Please design the piece that holds a servo at each joint of our walking robot and carries the pivot opposite its output. One design serves hips, knees and ankles, six a year.

Datum: the mounting face (z = 0), in the middle of the servo's length (x = 0), with y along the output axis, toward the output from the face that the pivot's shim and bearing stand on (y = 0). The axis is at x = 10.25, z = 15.

- Servo: body 40.5 × 20.2 mm; tabs bear at y = 32, with 4.4 mm holes for M3 at x = ±24.75, z = 10 and 20, one in each tab bushed to 3.1 mm by an eyelet; the body reaches back to y = 4.5. It must go in from above.
- Pivot: an M3 screw on the axis, pointing out at the back and fitted from outside. A swinging bracket passes at y = -1.6 and, round the servo's short end, 30.5 mm from the axis.
- Mounting: M3 on a 14 mm circle round x = ±10.25, y = 24.4, with some heads under the servo; or four M3 at x = ±24.75, y = 14.4 and 24.4.

Load: 1.96 N m about the axis at stall, and 33 N on the pivot. Indoors.

The servo needs two faces for its tabs, and the pivot needs a third, parallel to them and behind. One blank of 2 mm 5052-H32 gives all three: a base, two ears folded up at the front and a back wall. It is cut by laser and folded, with no tooling.

The ears stand 41 mm apart for the 40.5 mm body, and the top stays open so that the servo drops in. At stall each of the four tab screws, about 25 mm from the servo's middle, carries 1.96 / (4 × 0.025) = 20 N while the tabs are clamped fast. If they slip, the two in bushed holes bear it alone, 1.96 / (2 × 0.025) = 39 N each, or 6.5 N/mm² on the 2 mm ears, which is little.

The back wall takes a clinch nut in a 4.2 mm hole, so the pivot screw goes in from outside. There is a hole at each end, so the servo can face either way. Tab and pivot holes are drilled in one jig after folding, which keeps the axis straight.

The M3 holes in the base are tapped where screws must stand as studs. Their 2.4 mm heads fit in the 2.9 mm between base and servo. On the short side the corner stays 24 mm from the axis, inside the bracket's 30.5 mm.

CAD program (CadQuery, mm):

```python
"""Cradle."""

import cadquery as cq

SHEET = 2
BEND_R = 2
BORE = 8  # middle of the pattern, and outside of the F693 bearing on the pivot
M3 = 3
M3_CLEAR = 3.4
M3_CLOSE = 3.1  # drilled in a jig, where the screws also square two parts
PATTERN_R = 7  # 25T disc horn standard: four M3 on a circle of 14
CORNER_R = 2.5
U_WIDTH = 56
SERVO_L = 40.5
SERVO_NOSE = 10  # output to the near end of the case
SERVO_OFFSET = SERVO_L / 2 - SERVO_NOSE  # output to the middle of the case
TAB_PITCH = (49.5, 10)
IDLER_W = 4
IDLER_FLANGE_T = 0.9
SHIM = 0.5
IDLER_GAP = SHIM + IDLER_W - IDLER_FLANGE_T - SHEET  # between cradle and swinging bracket
CLINCH_HOLE = 4.2
CRADLE_L, CRADLE_D = 58, 37
WALL_W, WALL_H = 41, 27
RELIEF = 2  # between ear and tongue
TONGUE_W = WALL_W - 2 * RELIEF
WING_START = 9
WING_HOLE = 4
EAR_FACE, EAR_H = 32, 24.5
AXIS_H = 15
PATTERN_Y = U_WIDTH / 2 - SHEET - IDLER_GAP  # lies in the middle plane of the swinging bracket
RELIEF_Y = EAR_FACE - SHEET - BEND_R


def ring_of_four(x=0, y=0):
    return [(x + PATTERN_R, y), (x, y + PATTERN_R), (x - PATTERN_R, y), (x, y - PATTERN_R)]


def pattern(x=0, y=0, middle=BORE, small=M3_CLOSE):
    """A middle hole and four round it, as (x, y, diameter)."""
    return [(x, y, middle), *[(*p, small) for p in ring_of_four(x, y)]]


WING_HOLES = [(x * TAB_PITCH[0] / 2, PATTERN_Y - y) for x in (-1, 1) for y in (0, TAB_PITCH[1])]
CRADLE_PATTERNS = [(x * SERVO_OFFSET, PATTERN_Y) for x in (-1, 1)]
CRADLE_BASE_HOLES = [*[hole for place in [*CRADLE_PATTERNS, (0, PATTERN_Y - SERVO_OFFSET)] for hole in pattern(*place, small=M3)], *[(*p, WING_HOLE) for p in WING_HOLES]]
PIVOT_HOLES = [(x * SERVO_OFFSET, AXIS_H) for x in (-1, 1)]
CRADLE_WALL_HOLES = [hole for place in PIVOT_HOLES for hole in pattern(*place, CLINCH_HOLE, M3_CLEAR)]  # either middle hole takes the clinch nut
CRADLE_EAR_HOLES = [(x * TAB_PITCH[0] / 2, AXIS_H + z * TAB_PITCH[1] / 2, M3_CLOSE) for x in (-1, 1) for z in (-1, 1)]


def circles(holes, plane):
    for x, y, d in holes:
        plane = plane.moveTo(x, y).circle(d / 2)
    return plane


ear_w = (CRADLE_L - WALL_W) / 2
outer_r = BEND_R + SHEET

# base and back wall
wall = (
    cq.Workplane("YZ")
    .moveTo(0, WALL_H)
    .lineTo(0, outer_r)
    .tangentArcPoint((outer_r, 0), relative=False)
    .lineTo(RELIEF_Y, 0)
    .lineTo(RELIEF_Y, SHEET)
    .lineTo(outer_r, SHEET)
    .tangentArcPoint((SHEET, outer_r), relative=False)
    .lineTo(SHEET, WALL_H)
    .close()
    .extrude(WALL_W / 2, both=True)
    .edges("|Y and >Z")
    .fillet(CORNER_R)
)

# wings and ears
wing = (
    cq.Workplane("YZ", origin=(WALL_W / 2, 0, 0))
    .moveTo(WING_START, 0)
    .lineTo(EAR_FACE - outer_r, 0)
    .tangentArcPoint((EAR_FACE, outer_r), relative=False)
    .lineTo(EAR_FACE, EAR_H)
    .lineTo(EAR_FACE - SHEET, EAR_H)
    .lineTo(EAR_FACE - SHEET, outer_r)
    .tangentArcPoint((EAR_FACE - outer_r, SHEET), relative=False)
    .lineTo(WING_START, SHEET)
    .close()
    .extrude(ear_w)
    .edges("(|Y and >Z) or (|Z and <Y and >X)")
    .fillet(CORNER_R)
)

tongue = (
    cq.Workplane("XY")
    .box(TONGUE_W, CRADLE_D - RELIEF_Y, SHEET, centered=(True, False, False))
    .translate((0, RELIEF_Y, 0))
    .edges("|Z and >Y")
    .fillet(CORNER_R)
)

reliefs = [(x * (TONGUE_W + RELIEF) / 2, RELIEF_Y, RELIEF) for x in (-1, 1)]

result = (
    wall.union(wing)
    .union(wing.mirror("YZ"))
    .union(tongue)
    .cut(circles(reliefs, cq.Workplane("XY")).extrude(SHEET))
    .cut(circles(CRADLE_BASE_HOLES, cq.Workplane("XY")).extrude(SHEET))
    .cut(circles(CRADLE_WALL_HOLES, cq.Workplane("XZ")).extrude(-SHEET))
    .cut(circles(CRADLE_EAR_HOLES, cq.Workplane("XZ", origin=(0, EAR_FACE, 0))).extrude(SHEET))
)
```
